A navigation lidar sits at the very top of a truck's mast, and this part carries it on four stand-offs. The lidar is 80 mm in diameter, weighs 0.54 kg and has four M4 threads in its base on a 56 mm circle, reached only from below. The stand-offs are 8 mm across, 40 mm long, and tapped M5 at the top; they stand at the corners of a 74 mm square centred under the lidar. The scanning window starts 33 mm above the lidar's base and must see all round. Loads are only the lidar's weight and the mast's shaking indoors. We build 150 trucks a year with one each.

Two sets of screws meet here from opposite sides: M4 up into the lidar, M5 down into the stand-offs. A flat square plate keeps them apart. The stand-off holes lie 52 mm from the centre, so their screw heads clear the lidar's 80 mm body by about 7.5 mm, and at under 3 mm high they stay far below its window.

I cut the plate from aluminium 5052, 96 mm square and 10 mm thick, and drill it. It weighs 0.24 kg, which matters little even at the top of a mast. Each stand-off hole is centred 11 mm from the edge, and the corners are rounded to 8 mm.

All eight holes are plain clearance holes, 5.5 and 4.5 mm, because the threads are in the neighbours. The lidar is screwed to the plate first, and the pair then goes onto the stand-offs from above.

The model, in build123d:

```python
"""Lidar plate."""

from collections import namedtuple
from math import cos, radians, sin
from build123d import *

SIDES = (-1, 1)  # near, far
UP = (0, 0, 1)
DOWN = (0, 0, -1)
LIDAR_PLATE = 96
LIDAR_PLATE_T = 10
LEG_PITCH = 74
CLEAR = {3: 3.4, 4: 4.5, 5: 5.5, 6: 6.6, 8: 9, 10: 11}
HANGING = (Align.CENTER, Align.CENTER, Align.MAX)


def plan(z):
    """Sketch in x, y; extrudes upward."""
    return Plane.XY.offset(z)


def facing(point, way):
    """A place whose z points along way."""
    return Location(Plane(point, z_dir=way))


def polar(radius, angle):
    return radius * cos(radians(angle)), radius * sin(radians(angle))


def grid(a, b, middle=(0, 0)):
    return [(middle[0] + i * a / 2, middle[1] + k * b / 2) for i in SIDES for k in SIDES]


def outline(plane, points):
    """A closed outline; a third number rounds that corner."""
    if sum(a[0] * b[1] - a[1] * b[0] for a, b in zip(points, [*points[1:], points[0]])) < 0:
        points = points[::-1]
    with BuildSketch() as sketch:
        Polygon(*[p[:2] for p in points], align=None)
        for x, y, radius in [p for p in points if len(p) == 3 and p[2]]:
            fillet(sketch.vertices().sort_by_distance((x, y, 0))[0], radius)
    return plane * sketch.sketch


def rectangle(plane, a0, a1, b0, b1, radius=0):
    return outline(plane, [(a0, b0, radius), (a1, b0, radius), (a1, b1, radius), (a0, b1, radius)])


Screws = namedtuple("Screws", "standard d length seats")  # every screw and stud has a nylon locking patch on its thread


def seats(way, *points):
    """Where screw heads bear; the shanks point along way."""
    return [facing(p, -Vector(way)) for p in points]


def circle_of(count, pcd, z, first=0):
    return [(*polar(pcd / 2, first + k * 360 / count), z) for k in range(count)]


def clearance(*sets, hole=None):
    for screws in sets:
        with Locations(*[seat * Pos(0, 0, 0.1) for seat in screws.seats]):
            Cylinder((hole or CLEAR[screws.d]) / 2, screws.length + 0.1, align=HANGING, mode=Mode.SUBTRACT)


CAP, BUTTON = "ISO4762", "ISO7380"
LEG_SCREWS = Screws(BUTTON, 5, 16, seats(DOWN, *[(x, y, 0) for x, y in grid(LEG_PITCH, LEG_PITCH)]))
LIDAR_SCREWS = Screws(CAP, 4, 16, seats(UP, *circle_of(4, 56, -LIDAR_PLATE_T)))

with BuildPart() as plate:
    extrude(rectangle(plan(-LIDAR_PLATE_T), -LIDAR_PLATE / 2, LIDAR_PLATE / 2, -LIDAR_PLATE / 2, LIDAR_PLATE / 2, 8), LIDAR_PLATE_T)
    clearance(LEG_SCREWS, LIDAR_SCREWS)

result = plate.part
```
